The robot's lidar has to look out over its own roof and antennas, so it needs a stand on the 4 mm aluminium sensor plate. The lidar's underside must be at least 115 mm above the plate.

All positions are from the lidar's axis. Its base is 103 mm across, with a 1/4-20 thread 8 mm deep in the middle and two 4 mm dowel holes 44.45 mm to the left and right, which set its heading. With what sits on top, it weighs 0.95 kg.

An inertial unit, 58 mm square and 46 mm high, stands on the plate directly beneath, with its plugs toward the rear. Other equipment begins 100 mm to the side, and the plate ends 43 mm ahead. You may drill the plate, and reach it from below. Expect 3 g jolts, sun and rain. 30 a year.

An arch spans the inertial unit and leaves its plugs free at the rear. A round seat on a bridge with two legs would take several pieces in sheet metal; at 30 a year it is printed whole in PA12, then painted.

It is 135 mm high. The opening is 96 mm wide at the foot, which clears the 58 mm unit. The legs are 26 mm wide and 56 deep. The top flares to a 99 mm disc, just inside the lidar's edge.

A 44 mm bore from below saves material and lets a key reach the lidar's screw. It leaves a 9 mm seat with a 6.6 mm hole. Two 4.1 mm dowel holes, 8 mm deep, keep the heading.

Four M4 heat-set inserts in the feet, 122 x 32 mm apart, take screws through the plate. At 3 g the lidar pulls 28 N, 171 mm up, and the arch's own 0.58 kg pulls 17 N, 81 mm up; over 32 mm that is 193 N on two screws, or 97 N each, well within what an M4 insert holds in PA12.

The part in FreeCAD (millimetres):

```python
"""Lidar arch."""

import math

import FreeCAD as App
import Part
from FreeCAD import Vector

SIDES = (-1, 1)  # left, right
UP = Vector(0, 0, 1)
DOWN = Vector(0, 0, -1)
AHEAD = Vector(0, 1, 0)
INSERT_D, INSERT_L = 5, 8  # heat-set insert M4
LIDAR_D = 103
LIDAR_DOWEL = 44.45
ARCH_H = 135
ARCH_W = 148
ARCH_LEG = 26
ARCH_DEPTH = 56
ARCH_SCREWS = [(s * (ARCH_W - ARCH_LEG) / 2, y) for s in SIDES for y in (-16, 16)]


def outline(*corners):
    """A polygon; a corner's third value is its radius."""
    points = [Vector(c[0], 0, c[1]) for c in corners]
    runs = []  # the points of each corner: one, or three on its arc
    for i, corner in enumerate(corners):
        p = points[i]
        if len(corner) > 2:
            r = corner[2]
            a = (points[i - 1] - p).normalize()
            b = (points[(i + 1) % len(points)] - p).normalize()
            angle = a.getAngle(b) / 2
            reach = r / math.tan(angle)
            middle = (a + b).normalize() * (r / math.sin(angle) - r)
            runs.append([p + a * reach, p + middle, p + b * reach])
        else:
            runs.append([p])
    edges = []
    for run, following in zip(runs, runs[1:] + runs[:1]):
        if len(run) == 3:
            edges.append(Part.Arc(*run).toShape())
        edges.append(Part.LineSegment(run[-1], following[0]).toShape())
    return Part.Face(Part.Wire(edges))


def along_y(face, y0, y1):
    return face.translated(AHEAD * y0).extrude(AHEAD * (y1 - y0))


def rods(d, length, *starts, way=UP):
    return [Part.makeCylinder(d / 2, length, Vector(*start), way) for start in starts]


LIDAR_SEAT_T = 9

out, inner, rise = ARCH_W / 2, ARCH_W / 2 - ARCH_LEG, 86
half = [(inner - 20, rise, 12), (inner, rise - 20, 12), (inner, 0), (out, 0), (out, rise - 8, 12), (out - 36, rise + 26)]
arch = along_y(outline(*half, *[(-c[0], *c[1:]) for c in half[::-1]]), -ARCH_DEPTH / 2, ARCH_DEPTH / 2)
seat_r = LIDAR_D / 2 - 2
arch = arch.multiFuse([
    Part.makeCone(ARCH_DEPTH / 2 - 1, seat_r, 12, Vector(0, 0, rise + 2)),
    Part.makeCylinder(seat_r, ARCH_H - 1 - (rise + 14), Vector(0, 0, rise + 14)),
    Part.makeCone(seat_r, seat_r - 1, 1, Vector(0, 0, ARCH_H - 1)),
]).removeSplitter()
arch = arch.cut(rods(44, ARCH_H - LIDAR_SEAT_T, (0, 0, 0)))
arch = arch.cut(rods(6.6, ARCH_H, (0, 0, 0)))  # the lidar's 1/4-20 screw
arch = arch.cut(rods(4.1, 8, *[(s * LIDAR_DOWEL, 0, ARCH_H) for s in SIDES], way=DOWN))
arch = arch.cut(rods(INSERT_D, INSERT_L + 2, *[(x, y, 0) for x, y in ARCH_SCREWS]))

result = arch
Part.show(result)
```
